A micro servo hangs shaft down in the wrist of a small robot arm and turns the tool. Two identical pieces, one on each side, have to grip it without using the small holes in its lugs. 600 a year.

Datum: the wrist's middle plane, and the line through two M3 screw axes that cross it 29 mm apart.

- Standoffs on those axes, with a screw into each end: hexagons, 4.7 mm across flats, flat side down, 12 mm long and centred on the plane.
- Wrist plates: inner faces 10 mm from the plane.
- Servo: body 23 mm long and 12.2 mm wide, midway between the screws. Its lugs are 32.3 mm long overall, 11.8 mm wide and 2.5 mm thick, and lie against the undersides of the standoffs.
- The turning flange begins 14.8 mm below the screw line.

The servo stalls at 0.16 N m about the vertical, and the tool with its load weighs 50 g. The servo must be replaceable.

The standoffs already stop the lugs from above, so each jaw only needs a ledge to hold them from below. Taking out the standoffs' screws frees the servo.

Between standoff and wrist plate there are 4 mm, which is the jaw's web. The ledge is 8 mm thick and so reaches 4 mm inward under the lugs. Half the standoff's flats plus the lug puts its top 4.85 mm below the screw line. The jaw ends at 8.5 mm, well above the flange.

The body is 0.2 mm wider than the standoffs are long. A bed 0.1 mm deep in each web makes room for it, so the jaws meet the case and the standoffs together. The bed is 23.2 mm long, and its ends keep the case midway between the screws, to 0.1 mm. Its floors bear on the case's long sides and hold it against the servo's own torque.

Web and bed set the grip, so I face 10 mm PVC sheet to 8 mm and mill the jaw from one side. Step and bed run straight out at the edges, with no inside corners to clear.

CAD program (CadQuery, mm):

```python
"""Servo jaw. One of the two that grip the micro servo: its lugs lie on the ledges, under the standoffs.

z = 0 is the face on the wrist plate, 10 mm from the wrist's middle plane, and +z points to that plane.
y = 0 is the screw line, with +y up, and x = 0 lies midway between the screws.
"""

import cadquery as cq

UP = (True, True, False)
MEDIUM = 8
CORNER = 1.5
M3_SNUG = 3.2
STANDOFF_FLATS = 4.7
MICRO_LENGTH = 23
MICRO_WIDTH = 12.2
MICRO_LUG = 2.5
WRIST_TOE = 4.5
WRIST_SCREW_PITCH = 29
WRIST_STANDOFF = 12
JAW_WEB, JAW_DEPTH, JAW_END, JAW_SOLE = 4, 8.5, 17, 13.5
JAW_LEDGE = STANDOFF_FLATS / 2 + MICRO_LUG  # below the standoffs, which hold the servo's lugs on it
JAW_RECESS, JAW_PLAY = (MICRO_WIDTH - WRIST_STANDOFF) / 2, 0.1

top, knee = STANDOFF_FLATS / 2, -JAW_LEDGE - 1
toes = cq.Workplane("XY").rarray(WRIST_SCREW_PITCH, 1, 2, 1).circle(WRIST_TOE).extrude(MEDIUM)
ledge = (
    cq.Workplane("XY", origin=(0, -JAW_LEDGE, JAW_WEB))
    .box(3 * JAW_END, 2 * JAW_DEPTH, MEDIUM, centered=(True, False, False))
)
bed = (  # bed for a 23 x 12.2 micro servo
    cq.Workplane("XY", origin=(0, 0, JAW_WEB - JAW_RECESS))
    .box(MICRO_LENGTH + 2 * JAW_PLAY, 3 * JAW_DEPTH, MEDIUM, centered=UP)
)
screws = cq.Workplane("XY").rarray(WRIST_SCREW_PITCH, 1, 2, 1).circle(M3_SNUG / 2).extrude(MEDIUM)

jaw = (
    cq.Workplane("XY")
    .polyline([(-JAW_END, top), (-JAW_END, knee), (-JAW_SOLE, -JAW_DEPTH), (JAW_SOLE, -JAW_DEPTH), (JAW_END, knee), (JAW_END, top)])
    .close()
    .extrude(MEDIUM)
    .union(toes)
    # the inside corners, where the toes meet the plate
    .edges("|Z")
    .edges(cq.selectors.BoxSelector((-JAW_END - 1, knee + 1, 0), (JAW_END + 1, top + 1, MEDIUM)))
    .fillet(CORNER)
    .cut(ledge)
    .cut(bed)
    .cut(screws)
)

result = jaw
```
